A toy drone uses this propeller at its front left and at its lower tail. It lifts when turning clockwise, seen from above.

- Datum: the motor's front face, z = 0, z up; mm.
- Shaft: 1 mm across, ending at z = 8; the motor's nose reaches z = 0.9.
- Duty: about 28 g of lift at 23,000 rpm with no more than 1.5 mN m. The stalled motor gives 3 mN m.
- At the tail it runs in a ring of 35 radius, below a second propeller whose hub starts at z = 14.6. It must still pull off its shaft upward, by hand.
- It hits furniture.
- 200,000 a year, sold as a spare too.

Injection-moulded PP takes knocks and grips a steel shaft without an insert. Two blades of 30.4 mm radius leave 4.6 mm to the ring. Their angle falls from about 21° near the hub to 8.5° at the tip, which keeps the pitch close to 30 mm over the outer half. They are up to 6.2 mm wide in plan, 0.85 mm thick in the middle and 0.4 mm at the edges.

The hub is 6 mm high and sits at z = 3.9, so it takes in 4.1 mm of shaft. Its top is at 9.9, which leaves 4.7 mm below the other hub, just enough to draw it off.

The blind bore has four flats 0.91 mm apart that press on the 1 mm shaft. A stalled motor asks them for 3 / 0.5 = 6 N of friction at the shaft's surface; that grip needs testing. A cone at the mouth guides the shaft in.

CAD program (CadQuery, mm):

```python
"""Propeller CW. Its origin lies in the hub's underside, 3.9 above the motor's front face."""

import math
import cadquery as cq

SHAFT_OUT = 8
PROP_R, PROP_HUB_D, PROP_HUB_H, PROP_GAP = 30.5, 4.4, 6, 3.9  # the tail hubs stand further apart than they sit on their shafts, so either pulls off
PROP_STEM_D, PROP_STEM_H = 3.7, 2.4  # the hub is slimmer under the blades
PROP_BORE_D, PROP_FLATS = 1.02, 0.91  # four flats grip the shaft
BLADE = [(1.2, 3.0, 21), (6, 4.3, 22), (11, 5.5, 20), (16, 6.1, 16), (21, 6.2, 13), (26, 5.9, 10.5), (31, 5.3, 8.5)]  # radius, width in plan, pitch angle
BLADE_Z, BLADE_EDGE, BLADE_T, BLADE_CAMBER, BLADE_TIP_R = 4.5, 0.4, 0.85, 0.3, 1


def blade_edges(hand, width, angle):
    """Trailing and leading edge of a blade that points along +x, as y and z."""
    rise = width * math.tan(math.radians(angle))
    return [(s * hand * width / 2, BLADE_Z - 0.2 + s * rise / 2) for s in (-1, 1)]


hand = -1

sections = []
for radius, width, angle in BLADE:
    (y0, z0), (y1, z1) = blade_edges(hand, width, angle)
    upright = 1 / math.cos(math.radians(angle))
    edge, middle, camber = BLADE_EDGE * upright / 2, BLADE_T * upright / 2, BLADE_CAMBER * width / 6
    top, under = ([(y0, z0 + s * edge), (0, (z0 + z1) / 2 + camber + s * middle), (y1, z1 + s * edge)] for s in (1, -1))
    section = (
        cq.Workplane("YZ", origin=(radius, 0, 0))
        .moveTo(*top[0])
        .threePointArc(top[1], top[2])
        .lineTo(*under[2])
        .threePointArc(under[1], under[0])
        .close()
    )
    sections.append(section.val())

tip, half = PROP_R - 0.1, BLADE[-1][1] / 2 + 0.05
plan = (
    cq.Workplane("XY")
    .polyline([(0, -half - 8), (tip, -half), (tip, half), (0, half + 8)])
    .close()
    .extrude(PROP_HUB_H + 1)
    .edges("|Z and >X")
    .fillet(BLADE_TIP_R)
)
blade = cq.Workplane(obj=cq.Solid.makeLoft(sections)).intersect(plan)

stem = [(PROP_STEM_D / 2 - 0.04, 0), (PROP_STEM_D / 2, PROP_STEM_H), (PROP_HUB_D / 2 - 0.03, PROP_STEM_H + 0.4)]
prop = (
    cq.Workplane("XZ")
    .polyline([(0, 0), *stem, (PROP_HUB_D / 2, BLADE_Z), (PROP_HUB_D / 2 - 0.03, PROP_HUB_H), (0, PROP_HUB_H)])
    .close()
    .revolve(360, (0, 0, 0), (0, 1, 0))
    .union(blade)
    .union(blade.rotate((0, 0, 0), (0, 0, 1), 180))
)

# Blind lobed bore with a lead-in, pressed on the 1 mm shaft
depth = SHAFT_OUT - PROP_GAP + 0.3
bore = (
    cq.Workplane("XY")
    .circle(PROP_BORE_D / 2)
    .extrude(depth)
    .intersect(cq.Workplane("XY").rect(PROP_FLATS, PROP_FLATS).extrude(depth))
)
lead_in = cq.Workplane(obj=cq.Solid.makeCone(0.8, 0.3, 0.5))
prop = prop.cut(bore).cut(lead_in)

result = prop.edges(">Z").fillet(0.3)
```
